- Four of these hold two clock plates 16.5 mm apart, face to face. Both plates are 1.2 mm thick.
- Datum: the inner face of the front plate. The front plate has a 2.5 mm hole and is never taken off again.
- The back plate has a 3 mm hole and must come off for repair. An M2 x 6 screw is driven from behind, its head on the plate.
- Round one pillar lies the mainspring's end loop, 4.4 mm inside and 9 mm wide, centred 4.8 mm from the datum. It pulls sideways with 37 N when winding is forced.
- The centre lies 3.3 mm from the edge of the round plates.
- Clean, dry, lightly oiled surroundings.
- 80,000 a year.

One end is permanent and the other must open, so the front end is riveted and the back end takes a screw. Riveting wants a ductile metal, and 80,000 a year suits cold heading, so it is brass C260.

The body is 4 mm across and exactly 16.5 mm long between shoulders, which sets the plates' distance. In front a 2.46 mm neck passes the plate and is spread into a 3.4 mm head, 0.4 mm high. Behind, a 2.96 mm spigot locates the back plate. It is 1 mm long in a 1.2 mm plate, so the screw clamps the plate and not the spigot. The M2 thread is 6.5 mm deep and the screw engages 5.8 mm of it.

With both ends held, 37 N at 4.8 mm gives about 89 N mm at the front: 14 MPa in the body and 61 MPa in the neck.

CAD program (FreeCAD, mm):

```python
"""Pillar."""

import FreeCAD as App
import Part
from FreeCAD import Vector

PLATE_T = 1.2
GAP = 16.5
PLATE_BACK = GAP + PLATE_T
FREE = 0.04
PILLAR_D, PILLAR_RIVET, PILLAR_SPIGOT, PILLAR_THREAD = 4, 2.5, 3, 6.5
SCREW = 2
SCREW_PITCH = 0.4

bottom = -PLATE_T - 0.4
top = PLATE_BACK - 0.2

head = Part.makeCylinder(3.4 / 2, 0.4, Vector(0, 0, bottom))
rivet = Part.makeCylinder((PILLAR_RIVET - FREE) / 2, PLATE_T, Vector(0, 0, -PLATE_T))
body = Part.makeCylinder(PILLAR_D / 2, GAP)
spigot = Part.makeCylinder((PILLAR_SPIGOT - FREE) / 2, top - GAP, Vector(0, 0, GAP))
pillar = head.multiFuse([rivet, body, spigot])

# Chamfer the rims of the two end faces
rims = [
    e
    for e in pillar.Edges
    if min(abs(e.CenterOfMass.z - bottom), abs(e.CenterOfMass.z - top)) < 1e-4
]
pillar = pillar.makeChamfer(0.2, rims)

# Tapping drill, then the screw hole, both down from the top
down = Vector(0, 0, -1)
drill = Part.makeCylinder(
    (SCREW - SCREW_PITCH) / 2, PILLAR_THREAD + 1, Vector(0, 0, top), down
)
thread = Part.makeCylinder(SCREW / 2, PILLAR_THREAD, Vector(0, 0, top), down)
pillar = pillar.cut(drill).cut(thread)

result = pillar
Part.show(result)
```
